A motor pinion drives this gear, which turns the hollow shaft that tilts a robot's wrist.
- Shaft: 27.97 mm across, from a 30 mm shoulder at z = 0 to a circlip at z = 15. A 4 × 10 mm key, sunk 2.5 mm, lies from z = 2 to 12. The gear goes on by hand, inside a finished housing.
- Pinion: 12 teeth, module 1, shift +0.4, from z = 4 to 31, centre distance 51 mm. Ratio 7.5 : 1.
- Behind, at z = -2, a wheel with a 43 mm hole turns at another speed. In front, another gear starts at z = 19. Keep within a radius of 65 mm.
- 13 N m at peak, both ways, about 420 rpm, in oil.
- No tooth grinding after hardening.
- 1,500 a year.

Ninety teeth of module 1 with a shift of -0.4 suit the pinion and the 51 mm centres. The tip is 91.2 mm across.

The toothed ring is 10 mm wide and ends at the circlip. A hub 39 mm across fills the 5 mm back to the shoulder. It keeps the teeth 7 mm clear of the wheel behind, and gives the whole key a seat.

The bore is 28 mm, 0.03 mm over the shaft, so the gear slides on without a press. The key therefore carries all the torque: 13 / 0.014 = 930 N on 1.5 × 6 mm of flank, or about 103 MPa. Over the keyway the hub still has 3.7 mm of steel.

It is 16MnCr5, turned from bar, broached and hobbed, then carburised. Only the bore is ground, so it runs true on the shaft.

CAD program (build123d, mm):

```python
"""Outer gear. The shaft's shoulder, z = 0 in the brief, lies at z = 603 here; z runs the same way."""

from collections import namedtuple
from math import acos, cos, degrees, pi, radians, sin, tan
from build123d import *

Round = namedtuple("Round", "start outside inside", defaults=[()])
Teeth = namedtuple("Teeth", "module count shift start end")
Key = namedtuple("Key", "width length sunk form", defaults=["A"])


def polar(radius, angle, centre=(0, 0)):
    return centre[0] + radius * cos(radians(angle)), centre[1] + radius * sin(radians(angle))


def tip(teeth):
    return teeth.module * (teeth.count + 2 + 2 * teeth.shift)


LEAD_IN = 0.5
PRESSURE_ANGLE, BACKLASH = 20, 0.004
KEY_4 = Key(4, 10, 2.5)
KEY_ROOM = 0.3
OUTER_GEAR_TEETH = Teeth(1, 90, -0.4, 608, 618)
OUTER_SHAFT_KEYS = [(KEY_4, 28, 33.4), (KEY_4, 28, 610)]
OUTER_GEAR = Round(603, [(39, 608), (tip(OUTER_GEAR_TEETH), 618)], [(28, 618)])


def figure(points, plane, corner=0):
    with BuildSketch(plane) as sketch:
        with BuildLine():
            Polyline(*points, close=True)
        make_face()
        if corner:
            fillet(sketch.vertices(), corner)
    return sketch.sketch


def spun(points, axis="Z", corner=0):
    """A solid of revolution through (radius, along the axis), with the corners off the axis rounded."""
    plane, about = {"Z": (Plane.XZ, Axis.Z), "X": (Plane.ZX, Axis.X)}[axis]
    with BuildPart() as solid:
        with BuildSketch(plane) as half:
            add(figure(points, Plane.XY))
            if corner:
                fillet([v for v in half.vertices() if v.X > 0.01], corner)
        revolve(axis=about)
    return solid.part


def flank(start, steps, outward=1):
    """(radius, z) along the steps of a turned shape, with a lead-in on each edge that stands out."""
    points = []
    for k, (d, end) in enumerate(steps):
        for z, other, way in ((start, k - 1, 1), (end, k + 1, -1)):
            rise = outward * (d - steps[other][0]) / 2 if 0 <= other < len(steps) else d
            lead = min(LEAD_IN, rise / 2.5, (end - start) / 2.5) if d else 0
            points += [(d / 2 - outward * lead, z), (d / 2, z + way * lead)][::way] if lead > 0 else [(d / 2, z)]
        start = end
    return points


def turned(shape):
    inside = shape.inside or [(0, shape.outside[-1][1])]
    return spun(flank(shape.start, shape.outside) + flank(shape.start, inside, -1)[::-1])


def gap_flank(module, count, shift, depth=1.25):
    """One side of the gap between two involute teeth, from the root up: (radius, degrees off the gap's middle)."""
    pitch, angle = module * count / 2, radians(PRESSURE_ANGLE)
    base, root, top = pitch * cos(angle), pitch + module * (shift - depth), pitch + module * (shift + 1.05)
    at_base = (pi / 2 - 2 * shift * tan(angle) + BACKLASH / module) / count - (tan(angle) - angle)
    radii = [max(base, root) + (top - max(base, root)) * (k / 5) ** 1.5 for k in range(6)]
    points = [(r, degrees(at_base + tan(acos(base / r)) - acos(base / r))) for r in radii]
    return [(root, points[0][1])] * (root < base) + points


def tooth_gap(side):
    """A sketch of one gap about the x axis, from the points of its upper side."""
    with BuildSketch() as gap:
        with BuildLine():
            for points in (side, [(x, -y) for x, y in side]):
                Spline(*points[-6:])
                Polyline((side[0][0], 0), *points[:-5])
                Polyline(points[-1], (side[-1][0] + 1, points[-1][1]), (side[-1][0] + 1, 0))
        make_face()
    return gap.sketch


def cut_teeth(teeth):
    gap = tooth_gap([polar(*point) for point in gap_flank(teeth.module, teeth.count, teeth.shift)])
    with BuildPart() as cutter:
        extrude(Pos(0, 0, teeth.start - 0.2) * gap, teeth.end - teeth.start + 0.4, dir=(0, 0, 1))
    with PolarLocations(0, teeth.count, 180 / teeth.count):
        add(cutter.part, clean=False, mode=Mode.SUBTRACT)


def keyway_top(key, d, _=0):
    return d / 2 - key.sunk + key.width + KEY_ROOM


def cut_keyway(key, d, z, length=80):
    with Locations((0, 0, z)):
        Box(keyway_top(key, d), key.width, length, align=(Align.MIN, Align.CENTER, Align.CENTER), mode=Mode.SUBTRACT)


with BuildPart() as gear:
    add(turned(OUTER_GEAR))
    cut_keyway(*OUTER_SHAFT_KEYS[1])
    cut_teeth(OUTER_GEAR_TEETH)

result = gear.part
```
